Cleaned air leaves the dust bin of a robot vacuum cleaner through a slot 64 mm wide and 5.4 mm high, with 1 mm corners. The slot passes through three walls in a row: the filter housing, the bin and the body. This part seals the joint between two of them, and serves in both joints. In each, the walls stand 2.9 mm apart when shut, with play and mould tolerance on top. One joint closes face to face when the bin slides in; the other closes as the bin's lid swings down. The bin's wall ends 6.4 mm above the slot's middle. Suction reaches 2.7 kPa. Each seal may push back with 10 N at most, or the bin won't latch easily. It is opened every few days, in fine dust, and 200,000 are made yearly.

The gap is uneven and the closing force small, so the seal must be soft and thick. I take soft closed-cell EPDM sponge, 4 mm thick. In a 2.9 mm gap it is squeezed by 1.1 mm, a little over a quarter, and can follow some play before it loses touch with a wall.

The ring is 3 mm wide. Its opening is 64.6 × 6 mm, 0.3 mm clear of the slot on every side, so foam doesn't hang into the air stream. The outside is then 70.6 × 12 mm. Its upper edge lies 6 mm above the slot's middle, just inside the bin's wall.

The area is about 450 mm². The sponge is ordered to press with 10 to 20 kPa at this squeeze. The ring then pushes back with 4.5 to 9 N, within the 10 N allowed, and presses over three times harder than the suction pulls. That stops air between sponge and wall, and the closed cells stop it within the sponge. Open-cell sponge wouldn't do: squeezed by little more than a quarter, it still lets air pass through its cells, and at the lid's joint the bin's dust can go with it, past the filter.

It is cut from sheet on a steel-rule die. Rounded outer corners of 4 mm keep them from peeling when the lid rubs past.

The part in CadQuery (millimetres):

```python
"""Outlet gasket."""

import cadquery as cq

PORT_GASKET = (4.0, 3.0)  # thickness and width of the bin's seals: soft closed-cell sponge, 10 to 20 kPa when squeezed by 1.1
OUTLET = (64.0, 5.4)


def rounded(w, h, r, thickness):
    return cq.Workplane("XY").rect(w, h).extrude(thickness).edges("|Z").fillet(r)


wide = OUTLET[0] + 0.6
high = OUTLET[1] + 0.6
corner = 1

thick, web = PORT_GASKET

result = rounded(wide + 2 * web, high + 2 * web, corner + web, thick).cut(rounded(wide, high, corner, thick))
```
